A gearmotor inside a robot's hull drives a track sprocket outside it. This shaft joins the two, and must be drawn outward with its bearings on.

Distances run outward from the hull wall's outer face:
- Gearmotor: hollow output, 20 mm bore, from −114 to −6 mm, with a 6 × 6 × 40 key centred at −60.
- Two 6005 bearings (25 × 47 × 12) at 0 to 12 and 36 to 48 mm. Only the inner rings, up to 32 mm across, may be touched.
- Sprocket hub: 20 mm bore from 48.2 to 107.5 mm, with the same key centred at 78. Its bore has a 0.6 mm chamfer at the inboard end. It must stay clear of the bearing. A cap on the hub is held by a central M8 screw.

Torque is 52 N m continuous and 150 N m peak, both ways. Track pull, with the track's own tension, reaches 2.1 kN at 82 mm. Forty are needed yearly.

Torque sets the material. The bores fix the ends at 20 mm, where 150 N m gives 16T/πd³ = 95 MPa in shear. At the step beside the outer bearing, 2.1 kN × 34 mm adds 91 MPa of bending. That suits 42CrMo4, turned from bar. The bending reverses with every turn, so a sharp corner at this step would start a crack. The corner therefore has a 0.5 mm radius, which the 0.6 mm chamfer of the hub's bore clears. The bending stress there peaks at about 2.2 × 91 = 200 MPa, which quenched and tempered bar bears.

A 30 mm collar from −5 to 0 stops the first bearing and touches its inner ring only. If it started at −6 mm, it would meet the end of the gearmotor's output with no gap. The gearmotor is bolted against the hull wall's inner face, so a slightly thin wall would then press the two together and load their bearings endwise. The collar stands 1 mm off the output instead. A 0.5 mm radius where it meets the 20 mm end takes half of that gap and leaves 0.5 mm for a thin wall. Everything inboard of the collar is 20 mm, so the shaft slides out of the gearmotor. The 25 mm journal runs on to 48.2 mm. Its end is the hub's shoulder, which keeps the hub 0.2 mm off the bearing.

The outer end stops at 106.5 mm, 1 mm short of the end of the hub's bore, so the M8 screw clamps the hub and not the shaft's end. Both keyways are 3.5 mm deep and a light press on the keys. They lie in one line.

The model, in CadQuery:

```python
"""Sprocket shaft."""

import cadquery as cq

PITCH = {8: 1.25}
SLIP = 0.02
PRESS = 0.012
TRACK_Y = 280
SPROCKET_WIDE, SPROCKET_THICK = 38, 8
DRIVE_SHAFT, DRIVE_JOURNAL, DRIVE_SPAN, DRIVE_INSIDE = 20, 25, 48, 114
DRIVE_KEYS, DRIVE_KEY, DRIVE_KEY_DEPTH = (-60, 78), (6, 40), 3.5
SHAFT_CAP_RECESS = 1.5
HULL_Y = 193
HULL_WALL = 5


def tapped(d, depth):
    """A blind thread down from the origin, over two more pitches of tap drill and its point."""
    core, end = round(d - PITCH[d], 1), -depth - 2 * PITCH[d]
    return (
        cq.Workplane("XZ")
        .polyline([(0, 1), (d / 2, 1), (d / 2, -depth), (core / 2, -depth), (core / 2, end), (0, end - 0.3 * core)])
        .close()
        .revolve(360, (0, 0), (0, 1))
    )


DRUM_Z = TRACK_Y - HULL_Y - HULL_WALL
HUB_START, HUB_END = DRIVE_SPAN + 0.2, DRUM_Z + SPROCKET_WIDE / 2 + SPROCKET_THICK


def make_sprocket_shaft():
    d, journal, end = DRIVE_SHAFT - SLIP, DRIVE_JOURNAL + PRESS, HUB_END - SHAFT_CAP_RECESS - 1
    start = 1 - DRIVE_INSIDE

    def at_shoulder(edge):
        return min(abs(edge.Center().z - z) for z in (-5, HUB_START)) < 0.01

    shaft = (
        cq.Workplane("XZ")
        .polyline([(0, start), (d / 2, start), (d / 2, -5), (15, -5), (15, 0), (journal / 2, 0),
                   (journal / 2, HUB_START), (d / 2, HUB_START), (d / 2, end), (0, end)])
        .close()
        .revolve(360, (0, 0), (0, 1))
    )
    shaft = shaft.faces("<Z or >Z").edges().chamfer(1)
    shaft = shaft.edges("%CIRCLE").filter(lambda e: at_shoulder(e) and e.radius() > d / 2 + 0.01).chamfer(0.5)
    # The inside corners at collar and hub; the chamfer of the hub's bore clears the radius
    shaft = shaft.edges("%CIRCLE").filter(lambda e: at_shoulder(e) and abs(e.radius() - d / 2) < 0.01).fillet(0.5)

    shaft = shaft.cut(tapped(8, 20).translate((0, 0, end)))

    key_seats = (
        cq.Workplane("YZ")
        .workplane(offset=DRIVE_SHAFT / 2 - DRIVE_KEY_DEPTH)
        .pushPoints([(0, z) for z in DRIVE_KEYS])
        .slot2D(DRIVE_KEY[1] + 0.2, DRIVE_KEY[0] - PRESS, 90)
        .extrude(DRIVE_KEY[0])
    )
    return shaft.cut(key_seats)


result = make_sprocket_shaft()
```
